Two polyurethane bands close the slot of an air cylinder and must be held taut at each end of the barrel by one part there, 3,000 a year in all. Taking v outward along the slot from the bore's axis and u across it, the inner band is 13 mm wide, with its hollow face on the 20 mm bore radius, its back at v 22.5 and its lips up to v 25; it's gripped by a pad 5 mm wide and 3 mm thick under an M4 set screw. The cover band, 19 mm wide and 1.5 mm thick, has its underside at v 32.5 and two legs 2.5 mm deep within u ±4.4, and is pressed down by a 2 mm strip on M3 screws at u ±12. M3 threads in the barrel's end wait at u ±12, v 24.5, and the cap leaves a pocket 10 mm deep, from v 13.5 to 40 and u ±17.5, less a corner cut off from u -17.5, v 35.2 to u -11.8, v 40, and with a plug's flange below v 14.5.

Small threads under clamp load decide the material: S235 flat bar, milled and drilled from two sides and zinc plated. At 8 mm thick it leaves 2 mm of the pocket for the trimmed ends of the bands.

The inner band passes through a window 17.2 mm wide. The window's floor continues the bore's radius, so the pad presses the band on metal. Above the window, 4.1 mm of steel remains for the M4 thread, nearly six turns.

On top, the cover band lies in a recess 19.4 mm wide. Outside the middle 13 mm this is only 1.2 mm deep, so the strip pinches the band's edges by 0.3 mm. A groove 9.5 mm wide lets the legs hang free with 0.3 mm below them.

The strip's threads go 5 mm down from the top and end above the clearance holes for the barrel screws. The bottom edge at v 15 clears the plug's flange.

CAD program (FreeCAD, mm):

```python
"""Band retainer. Screwed to the barrel's end, in (x, u, v). It takes the sealing band in its window, under the pad, and the cover band in its recess, under the clamp strip."""

import math
import FreeCAD as App
import Part
from FreeCAD import Vector

BORE = 40
PITCH = {3: 0.5, 4: 0.7, 5: 0.8, 6: 1.0}
TAP_DRILL = {3: 2.5, 4: 3.3, 5: 4.2, 6: 5.0}
CLEARANCE = {3: 3.4, 4: 4.5, 5: 5.5, 6: 6.6}
FACE_V = 32.5  # the sloping face in which the slot opens
RETAINER_T, RETAINER_HALF, RETAINER_BOTTOM = 8, 15.5, 15
RETAINER_SCREW_HALF = 12
RETAINER_SCREW_V = 24.5
WINDOW_W, WINDOW_TOP, WINDOW_R = 17.2, 25.6, 1.6
RECESS_W, LANDS_APART, LAND_H, LEG_GROOVE_W, LEG_GROOVE_DEPTH = 19.4, 13, 0.3, 9.5, 2.8  # two lands pinch the cover band's edges
STRIP_THREAD = 5
GRUB_D = 4
BAND_BACK = 22.5
COVER_BAND_T = 1.5
COVER_BAND_TOP = FACE_V + COVER_BAND_T
SIDES = (-1, 1)  # the screws' two sides, toward -u and +u


def drill_depth(size, thread):
    """Depth of the tap drill under a blind thread."""
    return thread + 2 * PITCH[size]


def tapped(size, thread, depth=None):
    """A blind tapped hole, from z = 0 downward."""
    down = Vector(0, 0, -1)
    hole = Part.makeCylinder(size / 2, thread, Vector(0, 0, 0), down)
    drill = Part.makeCylinder(TAP_DRILL[size] / 2, depth or drill_depth(size, thread), Vector(0, 0, 0), down)
    return hole.fuse(drill)


def retainer_window():
    """Its floor continues the bore, so that the pad presses the band on metal."""
    half = WINDOW_W / 2
    foot = math.sqrt((BORE / 2) ** 2 - half**2)
    x = -RETAINER_T / 2
    right, left = Vector(x, half, foot), Vector(x, -half, foot)
    sides = Part.makePolygon([right, Vector(x, half, WINDOW_TOP), Vector(x, -half, WINDOW_TOP), left])
    floor = Part.Arc(left, Vector(x, 0, BORE / 2), right).toShape()
    window = Part.Face(Part.Wire(sides.Edges + [floor])).extrude(Vector(RETAINER_T, 0, 0))
    corners = [e for e in window.Edges if e.BoundBox.XLength > RETAINER_T / 2]
    return window.makeFillet(WINDOW_R, corners)


RETAINER_STEPS = [(RECESS_W, COVER_BAND_T - LAND_H), (LANDS_APART, COVER_BAND_T), (LEG_GROOVE_W, COVER_BAND_T + LEG_GROOVE_DEPTH)]  # width, depth

retainer = Part.makeBox(
    RETAINER_T, 2 * RETAINER_HALF, COVER_BAND_TOP - RETAINER_BOTTOM,
    Vector(-RETAINER_T / 2, -RETAINER_HALF, RETAINER_BOTTOM),
)
for width, depth in RETAINER_STEPS:
    step = Part.makeBox(RETAINER_T, width, 2 * depth, Vector(-RETAINER_T / 2, -width / 2, COVER_BAND_TOP - depth))
    retainer = retainer.cut(step)
retainer = retainer.cut(retainer_window())
for s in SIDES:
    screw = Part.makeCylinder(
        CLEARANCE[3] / 2, RETAINER_T,
        Vector(-RETAINER_T / 2, s * RETAINER_SCREW_HALF, RETAINER_SCREW_V), Vector(1, 0, 0),
    )
    retainer = retainer.cut(screw)
for s in SIDES:
    retainer = retainer.cut(tapped(3, STRIP_THREAD).translated(Vector(0, s * RETAINER_SCREW_HALF, COVER_BAND_TOP)))
retainer = retainer.cut(Part.makeCylinder(GRUB_D / 2, FACE_V - BAND_BACK, Vector(0, 0, BAND_BACK)))

result = retainer.removeSplitter()
Part.show(result)
```
